An insect figure's abdomen nods about 6° each way, 30 times a minute, in all weathers, and this part is the left half of its soft body, 30 a year. Along the axis from the hinge pin, which droops 16° toward the tail, it sits on three hoops of 6 mm steel rod, with centre-line radii of 132, 141 and 102 mm at 185, 385 and 600 mm, and it must enclose a 27 mm spine tube that ends at 760 mm. Four stringers of the same rod lie against the inside of the hoops, at 45° to the upright middle plane. At 458 mm they bend, with their centre lines 134 mm from the axis. A flexible boot of 70 mm radius meets its front end at 52 mm, and it should show the ringed plates of a wasp.

The hinge carries everything behind it, so the cover should be light, and it should give when someone touches it. It is moulded in soft foam with a brushed elastic skin.

The halves meet on the upright middle plane. Each goes on from its side over the finished cage, and half-round grooves inside drop over the hoops. These place the cover and hold the adhesive.

The round hollow alone is too tight for the stringers. From 420 to 495 mm they would run into the foam, by up to 3.7 mm at 458 mm, and push the cover off its seat. So this half has a channel 8 mm wide along each of its two stringers, from 410 to 505 mm, rounded about the rod's centre line and open toward the seam, so that the half still goes on from its side. At the bend about 20 mm of foam lies over a channel, and 17 mm where a plate's groove crosses the upper one.

Outside it is 804 mm long and up to 168 mm in radius, closing to a point at 856 mm. Over the rod of the front, middle and rear hoops lie about 24, 21 and 23 mm of foam, and up to 3.5 mm less where a plate's groove crosses. The hollow runs on to 792 mm, past the end of the spine.

Seven grooves, 3.5 mm deep, mark the plates. They run from the back down to half height on the flank, and curl forward there.

Rain that gets in runs to the lowest point of the drooping hollow, at 585 mm. A 10 mm drain lies there in the seam, half of it in this part.

The part in CadQuery (millimetres):

```python
"""Left abdomen cover. x runs along the axis from the hinge pin toward the tail, y up, z to the insect's left."""

import math
import cadquery as cq

DRAIN_D = 10
ABDOMEN = [(52, 82), (110, 133), (200, 162), (320, 168), (450, 159), (600, 128), (720, 87), (810, 49), (846, 24), (856, 0)]
ABDOMEN_ROOM = [(50, 50), (110, 100), (200, 136), (320, 143), (450, 134), (600, 102), (720, 60), (780, 28), (792, 0)]
ABDOMEN_DRAIN = 585  # in the seam, at the lowest point of the room
SEGMENTS = (92, 168, 255, 355, 460, 570, 680)
SEGMENT_GROOVE_R, SEGMENT_GROOVE_DEPTH, BELLY_RING_DEPTH = 5, 3.5, 0.6
CAGE_ROD_D = 6
HOOPS = [(185, 132), (385, 141), (600, 102)]  # distance, radius
STRINGER_BEND = [(410, 134.6), (458, 133.7), (505, 121.2)]  # the stringers' centre line where the room is too tight for them: distance, radius
CHANNEL_WIDTH = 8
Z = cq.Vector(0, 0, 1)

PROFILE = cq.Edge.makeSpline([cq.Vector(x, r, 0) for x, r in ABDOMEN])
STATIONS = [(k / 400, PROFILE.positionAt(k / 400).x) for k in range(401)]


def sin(degrees):
    return math.sin(math.radians(degrees))


def cos(degrees):
    return math.cos(math.radians(degrees))


def spun(points, arc=180):
    """A limb along x through (distance, radius), on the +z side of its plane. Its outline is one spline."""
    a, ra = points[0]
    return (
        cq.Workplane("XY")
        .moveTo(a, 0)
        .lineTo(a, ra)
        .spline(points[1:], includeCurrent=True)
        .close()
        .revolve(arc, (0, 0, 0), (1, 0, 0))
    )


def piped(points, radius):
    path = cq.Edge.makeSpline(points)
    section = cq.Wire.makeCircle(radius, path.positionAt(0), path.tangentAt(0))
    return cq.Workplane(obj=cq.Solid.sweep(section, [], path))


def on_abdomen(s, angle, lift):
    """A point so far off the abdomen's left side; the angle counts from its back."""
    t, x = min(STATIONS, key=lambda station: abs(station[1] - s))
    tangent = PROFILE.tangentAt(t)
    p = PROFILE.positionAt(t) + Z.cross(tangent) * lift + tangent * ((s - x) / tangent.x)
    return cq.Vector(p.x, p.y * cos(angle), p.y * sin(angle))


def abdomen_outside():
    """Each plate's groove runs down the side and curls forward under it; a faint ring goes on round the belly."""
    sunk = SEGMENT_GROOVE_R - SEGMENT_GROOVE_DEPTH
    abdomen = spun(ABDOMEN)
    for before, s in zip((ABDOMEN[0][0] + 8, *SEGMENTS), SEGMENTS):
        radius, width = on_abdomen(s, 0, 0).y, s - before
        turn = 90 - math.degrees(24 / radius)
        down = [(s, turn * k / 6, sunk) for k in range(-1, 7)]
        curl = [(s - min(7, width / 5), (turn + 3 * 90) / 4, sunk), (s - width * 0.42, 93, sunk), (s - width * 0.7, 92, sunk), (s - width * 0.88, 89, SEGMENT_GROOVE_R + 1)]
        abdomen = abdomen.cut(piped([on_abdomen(*p) for p in down + curl], SEGMENT_GROOVE_R))
        ring = [(s, 100, SEGMENT_GROOVE_R + 1), *((s, angle, SEGMENT_GROOVE_R - BELLY_RING_DEPTH) for angle in range(110, 200, 10))]
        abdomen = abdomen.cut(piped([on_abdomen(*p) for p in ring], SEGMENT_GROOVE_R))
    return abdomen


def stringer_channel(side):
    """Clears the stringer above (1) or below (-1) the axis. Open toward the seam, so that the half goes on from its side."""
    sections = []
    for s, r in STRINGER_BEND:
        y, z = side * r * cos(45), r * sin(45)
        slot = cq.Workplane("YZ", origin=(s, y, z - CHANNEL_WIDTH)).slot2D(3 * CHANNEL_WIDTH, CHANNEL_WIDTH, 90)
        sections.append(slot.val())
    return cq.Workplane(obj=cq.Solid.makeLoft(sections, True))


def hoop_groove(s, r):
    place = cq.Plane(origin=(s, 0, 0), xDir=(0, 0, -1), normal=(1, 0, 0)).location
    return cq.Workplane(obj=cq.Solid.makeTorus(r, CAGE_ROD_D / 2).moved(place))


def abdomen_voids():
    room = spun(ABDOMEN_ROOM, 360).rotate((0, 0, 0), (1, 0, 0), -90)
    drain = cq.Workplane("XZ", origin=(ABDOMEN_DRAIN, 0, 0)).circle(DRAIN_D / 2).extrude(max(r for _, r in ABDOMEN))
    return [room, *(hoop_groove(s, r) for s, r in HOOPS), drain, *(stringer_channel(side) for side in (1, -1))]


def make_left_abdomen_cover():
    cover = abdomen_outside()
    for void in abdomen_voids():
        cover = cover.cut(void)
    return cover


result = make_left_abdomen_cover()
```
